The last piece of a robot arm: customers bolt their tools to it. Datum: the gearbox's output face at z 0, tool toward +z, mm.
- Gearbox: output hub 118 diameter, nine M8 threads in three groups on a 100 circle, and an 8 dowel at radius 30 that stands 10 proud. The fixed case ends at z −6.
- Tool face at z 28, to ISO 9409-1-125-6-M10: six M10 on a 125 circle, a 10 mm dowel hole on the same circle, an 80 centring recess, 160 outside.
- The gearbox's grease can be tapped at radius 30, opposite the dowel. It must drain with the tool still on.
- A gauge sets the axis to zero: one of its pins needs a reamed 6 mm hole in the rim, 8 deep, at z 8 on the dowel's side.
- The tool weighs 170 kg with its centre 300 ahead of the face; the drive twists with up to 1.4 kN m.
- Tools are changed often. The joint must not leak.
- 600 pieces a year.

Tools come and go, so the threads have to last: the flange is turned from tempered 42CrMo4 and blackened.

A 4 mm deep recess centres it on the hub and leaves 2 mm to the fixed case. The nine M8 heads are sunk below the tool face with 16 mm of steel under them. At about 27 kN each and a friction of 0.12 they hold 9 × 27 × 0.12 × 50 = 1,460 N m, just over the drive's peak. The load's 500 N m of tilt pulls a tool screw with only 2 × 500 / (6 × 0.0625) = 2.7 kN.

The tool threads are 18 mm deep and blind, so no grease gets out through them. The centring recess is 12 mm deep, which leaves a 16 mm floor. A blind hole from the back meets a drilling from the rim at z 7; an M10 port there drains the gearbox without touching the tool. A screw plug with a sealing coat shuts it. The hub's face has no O-ring, and the nine M8 holes run right through the flange: liquid sealant, spread on that face and round each hole before the flange goes on, keeps the grease in.

The part in FreeCAD (millimetres):

```python
"""Tool flange."""

import math

import FreeCAD as App
import Part
from FreeCAD import Vector

FLANGE_X = 240
LEAD = 1  # lead-in chamfer of seats
PLAY = 0.06  # off the diameter of pilots and pins
PITCH = {3: 0.5, 4: 0.7, 5: 0.8, 6: 1, 8: 1.25, 10: 1.5, 12: 1.75, 16: 2, 20: 2.5}
CLEAR = {3: 3.4, 4: 4.5, 5: 5.5, 6: 6.6, 8: 9, 10: 11, 12: 13.5, 16: 17.5}
SINK = {5: 10, 6: 11, 8: 15, 10: 18, 12: 20, 16: 26}
DOWEL_D = 8
DOWEL_SLOT, DOWEL_SLOT_DEPTH, DOWEL_SLOT_R = (DOWEL_D + 2, DOWEL_D + PLAY), 11, 3.5  # in each link, for the dowel of its carrier
PORT = 10  # grease inlets and drains
ZERO_D, ZERO_DEPTH = 6, 8
WAY = {"+X": Vector(1, 0, 0), "-X": Vector(-1, 0, 0), "+Z": Vector(0, 0, 1), "-Z": Vector(0, 0, -1)}
R6 = {"hub": 118, "hub_pcd": 100, "cluster": (-22, 0, 22), "hub_screw": 8, "dowel": 30}
CRANKS = (0, 120, 240)
J6_FACE = 212
TOOL_D, TOOL_PCD, TOOL_RECESS, TOOL_DOWEL = 160, 125, 80, 10  # ISO 9409-1-125-6-M10
TOOL_SCREWS = range(30, 360, 60)


def turned(corners):
    """A body of (radius, z) corners, revolved about the Z axis."""
    points = [Vector(r, 0, z) for r, z in corners]
    face = Part.Face(Part.makePolygon(points + points[:1]))
    return face.revolve(Vector(0, 0, 0), Vector(0, 0, 1), 360)


def circle_of(pcd, angles, z=0):
    return [Vector(pcd / 2 * math.cos(math.radians(a)), pcd / 2 * math.sin(math.radians(a)), z) for a in angles]


def hub_circle(r, z=0):
    return circle_of(r["hub_pcd"], [crank + 60 + a for crank in CRANKS for a in r["cluster"]], z)


def tap_drill(d, depth, kind):
    """Diameter and full depth of the hole that is drilled before tapping or reaming."""
    if kind == "ream":
        return round(d - 0.2, 1), depth + 0.5
    return round(d - PITCH[d], 2), depth + 3 * PITCH[d]


def holes(way, points, d, depth, kind="drill"):
    """Cutters of holes in the face that looks along way: drill, point (blind), sink, ream or tap."""
    out = WAY[way]
    bores = [(d, depth)]
    if kind in ("tap", "ream"):
        bores.append(tap_drill(d, depth, kind))
    cutters = [Part.makeCylinder(bore / 2, deep + 0.5, p + out * 0.5, out * -1) for p in points for bore, deep in bores]
    if kind == "point":
        cutters += [Part.makeCone(d / 2, 0, 0.3 * d, p - out * depth, out * -1) for p in points]
    return cutters


def dowel_slot(r):
    """It points at the axis: the pilot alone centres the link, and the dowel only clocks it."""
    length, width = DOWEL_SLOT
    slot = Part.makeBox(length, width, DOWEL_SLOT_DEPTH, Vector(-r["dowel"] - length / 2, -width / 2, 0))
    return slot.makeFillet(DOWEL_SLOT_R, [e for e in slot.Edges if e.BoundBox.ZLength > 1])


def grease_ports(way, points, depth):
    return holes(way, points, 6, depth) + holes(way, points, PORT, 11, "tap")


def zero_hole(way, at):
    # One on each side of every joint: the two pins of the setting gauge enter them only with the axis at zero
    return holes(way, [at], ZERO_D, ZERO_DEPTH, "ream")


TOOL_T, TOOL_GRIP, TOOL_RECESS_DEPTH = FLANGE_X - J6_FACE, 16, 12
J6_DRAIN = Vector(TOOL_D / 2, 0, 7)
J6_DRAIN_R = 30
TOOL_FLANGE_PROFILE = [
    (R6["hub"] / 2 + LEAD, -4), (TOOL_D / 2 - LEAD, -4), (TOOL_D / 2, LEAD - 4), (TOOL_D / 2, TOOL_T - 2), (TOOL_D / 2 - 2, TOOL_T), (TOOL_RECESS / 2 + LEAD, TOOL_T),
    (TOOL_RECESS / 2, TOOL_T - LEAD), (TOOL_RECESS / 2, TOOL_T - TOOL_RECESS_DEPTH), (0, TOOL_T - TOOL_RECESS_DEPTH), (0, 0), (R6["hub"] / 2, 0), (R6["hub"] / 2, LEAD - 4)]
TOOL_FLANGE_CUTS = [
    *holes("+Z", hub_circle(R6, TOOL_T), SINK[R6["hub_screw"]], TOOL_T - TOOL_GRIP, "sink"),  # carrier screw heads
    *holes("+Z", hub_circle(R6, TOOL_GRIP), CLEAR[R6["hub_screw"]], TOOL_GRIP),  # carrier screws
    *holes("+Z", circle_of(TOOL_PCD, TOOL_SCREWS, TOOL_T), 10, 18, "tap"),  # tool screws
    *holes("+Z", circle_of(TOOL_PCD, [0], TOOL_T), TOOL_DOWEL, 12, "ream"),  # tool dowel
    dowel_slot(R6),
]
TOOL_FLANGE_JIG = [
    *holes("-Z", [Vector(J6_DRAIN_R, 0, 0)], 8, J6_DRAIN.z + 3.5, "point"),  # grease outlet
    *grease_ports("+X", [J6_DRAIN], TOOL_D / 2 - J6_DRAIN_R - 2),
    *zero_hole("-X", Vector(-TOOL_D / 2, 0, 8)),
]

piece = turned(TOOL_FLANGE_PROFILE)
for cutter in TOOL_FLANGE_JIG + TOOL_FLANGE_CUTS:
    piece = piece.cut(cutter)

result = piece.removeSplitter()
Part.show(result)
```
